Design the rear end of the hollow shaft that drives a robot's wrist pitch. The shaft itself is a drawn steel tube, 50.8 mm outside and 44.45 inside. Its rear face is the datum, and distances run rearward.

Outside, in order:
- a lip seal for a 55 mm shaft, at 47 to 55;
- a ball bearing 50 × 80 × 16, at 58 to 74;
- a spur gear with a 50.03 mm bore and a keyway for a 6 × 6 key, hub from 74 to 100, which slips on from behind and must be held there. The part may run on to 106.

Inside, a second shaft turns on its own: 31.75 mm in diameter up to the datum and 25 mm from 11 on. Its two bearings, 25 × 37 × 7, start at 11 and 74. A seal of the same size starts at 84.

Torque peaks at 44 N m, speed at 1,800 rpm. We make 600 shafts a year.

The piece is a stepped sleeve, so it is turned from hollow C45 bar. A 44.4 mm spigot, 12 long, enters the tube and is welded there. C45 can crack beside a cold weld, so the joint is first heated to about 200 °C, and cools slowly afterwards. The seats are ground afterwards, so that they run true to the finished shaft.

The 55 mm length carries the seal and ends in a shoulder for the bearing at 58. The seal's lip runs at 5.2 m/s, so its track is induction hardened; it starts 47 mm from the weld. Behind the shoulder one 50.01 mm seat serves bearing and gear. A circlip groove at 100 holds the gear against the bearing.

Inside, a 34 mm bore clears the turning shaft, and from 8 on a 37 mm bore takes both bearings and the seal. That leaves a 6.5 mm wall. A 6 mm key seat cuts 3.5 into it, and 44 N m puts about 90 MPa on the key's flank.

The part in CadQuery (millimetres):

```python
"""Tube tail. z runs rearward from the wrist's pitch axis; the tube's rear face, the brief's datum, lies at z = 1604."""

import cadquery as cq

LEAD_IN = 0.5  # chamfer on seats, spigots and shaft ends
CLIP_GROOVE_D, CLIP_GROOVE_WIDE = 47, 2.15  # DIN 471, for a 50 mm shaft

FOREARM_LONG = 1590
BULKHEAD = -88
KEY_WIDE, KEY_HIGH, KEY_LONG, KEY_IN_SHAFT = 6, 6, 14, 3.5  # parallel key to DIN 6885
TUBE_GEAR_AT = FOREARM_LONG + 120
TUBE_REAR_SEAT = FOREARM_LONG - BULKHEAD - 16
TUBES_TO = TUBE_GEAR_AT - 106
SPIGOT = 12
SHAFT_BEARING_AT = TUBE_GEAR_AT - 95
TUBE_CLIP_AT = TUBE_GEAR_AT - 6
TUBE_KEY_AT = TUBE_GEAR_AT - 19

SPIGOT_R, TUBE_R, SEAT_R = 44.4 / 2, 55 / 2, 50.01 / 2
BORE_R, BEARING_R = 34 / 2, 37 / 2
FRONT = TUBES_TO - SPIGOT
BEARING_SHOULDER = SHAFT_BEARING_AT - 3

outside = [
    (SPIGOT_R - LEAD_IN, FRONT),
    (SPIGOT_R, FRONT + LEAD_IN),
    (SPIGOT_R, TUBES_TO),
    (TUBE_R - LEAD_IN, TUBES_TO),
    (TUBE_R, TUBES_TO + LEAD_IN),
    (TUBE_R, TUBE_REAR_SEAT - LEAD_IN),
    (TUBE_R - LEAD_IN, TUBE_REAR_SEAT),
    (SEAT_R, TUBE_REAR_SEAT),
    # the groove for a circlip that bears on the face at TUBE_CLIP_AT
    (SEAT_R, TUBE_CLIP_AT),
    (CLIP_GROOVE_D / 2, TUBE_CLIP_AT),
    (CLIP_GROOVE_D / 2, TUBE_CLIP_AT + CLIP_GROOVE_WIDE),
    (SEAT_R, TUBE_CLIP_AT + CLIP_GROOVE_WIDE),
    (SEAT_R, TUBE_GEAR_AT - LEAD_IN),
    (SEAT_R - LEAD_IN, TUBE_GEAR_AT),
]
bore = [
    (BORE_R + LEAD_IN, FRONT),
    (BORE_R, FRONT + LEAD_IN),
    (BORE_R, BEARING_SHOULDER - LEAD_IN),
    (BORE_R + LEAD_IN, BEARING_SHOULDER),
    (BEARING_R, BEARING_SHOULDER),
    (BEARING_R, TUBE_GEAR_AT - LEAD_IN),
    (BEARING_R + LEAD_IN, TUBE_GEAR_AT),
]

shaft = (
    cq.Workplane("XZ")
    .polyline(outside + bore[::-1])
    .close()
    .revolve(360, (0, 0, 0), (0, 1, 0))
)

# The key seat of the shaft, on +x
key_seat = (
    cq.Workplane("YZ", origin=(SEAT_R - KEY_IN_SHAFT, 0, TUBE_KEY_AT))
    .slot2D(KEY_LONG, KEY_WIDE, 90)
    .extrude(KEY_HIGH)
)

result = shaft.cut(key_seat)
```
